In a servo's greased gearbox, this pinion drives the output gear and is driven by a wheel fixed to it. A free-running gear also turns on its axis. Heights are in mm from the underside of the fixed wheel.

- Output gear: 42 teeth, module 1, shift -0.5, 27 away, face 5.5 to 15.5; 1.9 kN at stall.
- Fixed wheel: 0 to 5, tip diameter 40, bored to suit; 11 N m, mesh force 0.6 kN, pushing to the same side as the other.
- Needle cup above: bore 6, from 16 to its closed end at 24.5.
- Plain bush below: bore 6, from -6.5 to -10.5, under a 0.5 shim.
- Free-running gear: -6 to 0, bore 6, upper chamfer 0.5.
- End play 0.2; about 70 rpm.
- 3,000 a year.

I cut the pinion and both journals from one bar of 16MnCr5. A separate pin would have to fit inside a pinion whose root is only 10.5 mm across, and it would carry all the bending.

Centres and ratio give 12 teeth of module 1 with a shift of +0.5. Their tips are trimmed by 0.03 mm, as they would be too pointed.

The lower 5 mm of the teeth is turned down to stubs 13.64 mm across. The wheel is pressed on these, against the full teeth above, and about 27 N/mm² on the flanks carries the torque.

The lower journal is 5.97 mm for the bush and the upper 5.99 mm for the needles. At stall the bush pushes with about 1 kN, 8.5 mm below the shoulder, which bends the journal to about 400 N/mm². So its root has a 0.4 mm fillet, which the free gear's chamfer clears. The part is case-hardened, then ground on journals and stubs.

CAD program (CadQuery, mm):

```python
"""Third pinion."""

import math
import cadquery as cq

LEAD_IN = 0.3  # chamfer of bores and shaft ends
SPLINE_PRESS = 0.04
PRESSURE_ANGLE = 20
TOPPING = 0.03  # modules off the tips of the smallest pinions, which would be too pointed
THINNING = 0.03  # off each gear's teeth, for quench and centres; with the journals' play the output has 0.4 degrees of backlash

THIRD_PINION = 1, 12, 0.5  # module, count, shift
NEEDLE_CUP_BORE, NEEDLE_CUP_WIDTH, CUP_BASE = 6, 9, 0.5  # BK0609: 2.7 kN static; the third gear's bears 1.4 kN at stall
LARGE_BUSH_BORE, LARGE_BUSH_WIDTH = 6, 4
RUNNING_PLAY = 0.03
NEEDLE_PLAY = 0.01
END_PLAY = 0.2
JOURNAL_R, SHIM_T, GEAR_GAP = 0.4, 0.5, 0.5
FIRST_LENGTH = 6
THIRD_LENGTH, THIRD_WHEEL_WIDTH, THIRD_STUB_D = 15.5, 5, 13.6
UPPER_JOURNAL_L = GEAR_GAP + NEEDLE_CUP_WIDTH - CUP_BASE - END_PLAY
LOWER_JOURNAL_L = FIRST_LENGTH + SHIM_T + LARGE_BUSH_WIDTH - END_PLAY


def tip_d(teeth):
    module, count, shift = teeth
    return module * (count + 2 * (1 + shift - TOPPING))


def polar(radius, angle):
    return radius * math.cos(angle), radius * math.sin(angle)


def involute(teeth, low, high, thinner):
    """(radius, angle from the tooth's middle) along one flank."""
    module, count, shift = teeth
    alpha, pitch_r = math.radians(PRESSURE_ANGLE), module * count / 2
    half = (module * (math.pi / 2 + 2 * shift * math.tan(alpha)) - thinner) / (2 * pitch_r) + math.tan(alpha) - alpha
    radii = [low + (high - low) * (k / 4) ** 1.5 for k in range(5)]
    angles = [math.acos(min(1, pitch_r * math.cos(alpha) / r)) for r in radii]
    return [(r, half - math.tan(a) + a) for r, a in zip(radii, angles)]


def root_fillet(teeth):
    """(radius, angle from the tooth's middle) along the curve that the hob's rounded tip leaves."""
    m, count, shift = teeth
    alpha, pitch_r = math.radians(PRESSURE_ANGLE), m * count / 2
    tip_r = 0.38 * m
    across = m * math.pi / 4 + THINNING / 2 - (1.25 * m - tip_r) * math.tan(alpha) - tip_r / math.cos(alpha)
    points = []
    for normal in (f * (math.pi / 2 - alpha) for f in (0, 0.65, 1)):
        u, v = across + tip_r * math.sin(normal), m * (shift - 1.25) + tip_r * (1 - math.cos(normal))
        x = -v * math.tan(normal)
        points.append((math.hypot(x, pitch_r + v), math.pi / count - math.atan2(x, pitch_r + v) + (x - u) / pitch_r))
    return points


def toothed(count, curves):
    """An outline of teeth, the first on +X; curves: one flank from root to tip, as arcs through three points each."""
    (root_r, root), (top_r, top), pitch = curves[0][0], curves[-1][-1], 2 * math.pi / count
    outline = cq.Workplane("XY").moveTo(*polar(root_r, -root))
    for middle in (k * pitch for k in range(count)):
        for _, (r1, a1), (r2, a2) in curves:
            outline = outline.threePointArc(polar(r1, middle - a1), polar(r2, middle - a2))
        outline = outline.threePointArc(polar(top_r, middle), polar(top_r, middle + top))
        for (r0, a0), (r1, a1), _ in reversed(curves):
            outline = outline.threePointArc(polar(r1, middle + a1), polar(r0, middle + a0))
        outline = outline.threePointArc(polar(root_r, middle + pitch / 2), polar(root_r, middle + pitch - root))
    return outline.close()


def gear_outline(teeth, beyond=0.05):
    """beyond: modules by which the teeth stand past the blank, whose outside then gives the tips."""
    module, count, _ = teeth
    root = root_fillet(teeth)
    flank = involute(teeth, root[-1][0], tip_d(teeth) / 2 + beyond * module, THINNING)
    flank[0] = root[-1]
    return toothed(count, [root, flank[:3], flank[2:]])


stub, tip = (THIRD_STUB_D + SPLINE_PRESS) / 2, tip_d(THIRD_PINION) / 2
lower, upper = (LARGE_BUSH_BORE - RUNNING_PLAY) / 2, (NEEDLE_CUP_BORE - NEEDLE_PLAY) / 2
foot, shoulder = -LOWER_JOURNAL_L, THIRD_LENGTH
top = shoulder + UPPER_JOURNAL_L

# The outside of the pinion with its two journals, from the lower end to the upper
profile = [
    (0, foot),
    (lower - LEAD_IN, foot),
    (lower, foot + LEAD_IN),
    (lower, 0),
    (stub - LEAD_IN, 0),
    (stub, LEAD_IN),
    (stub, THIRD_WHEEL_WIDTH),
    (tip, THIRD_WHEEL_WIDTH),
    (tip, shoulder - LEAD_IN),
    (tip - LEAD_IN, shoulder),
    (upper, shoulder),
    (upper, top - LEAD_IN),
    (upper - LEAD_IN, top),
    (0, top),
]

pinion = (
    cq.Workplane("XZ")
    .polyline(profile)
    .close()
    .revolve(360, (0, 0, 0), (0, 1, 0))
    .intersect(gear_outline(THIRD_PINION).extrude(top + 1, both=True))
)

# the shoulders at which the journals end
pinion = (
    pinion.edges("%CIRCLE")
    .filter(lambda e: e.IsClosed() and min(abs(e.Center().z), abs(e.Center().z - shoulder)) < 1e-4)
    .fillet(JOURNAL_R)
)

result = pinion
```
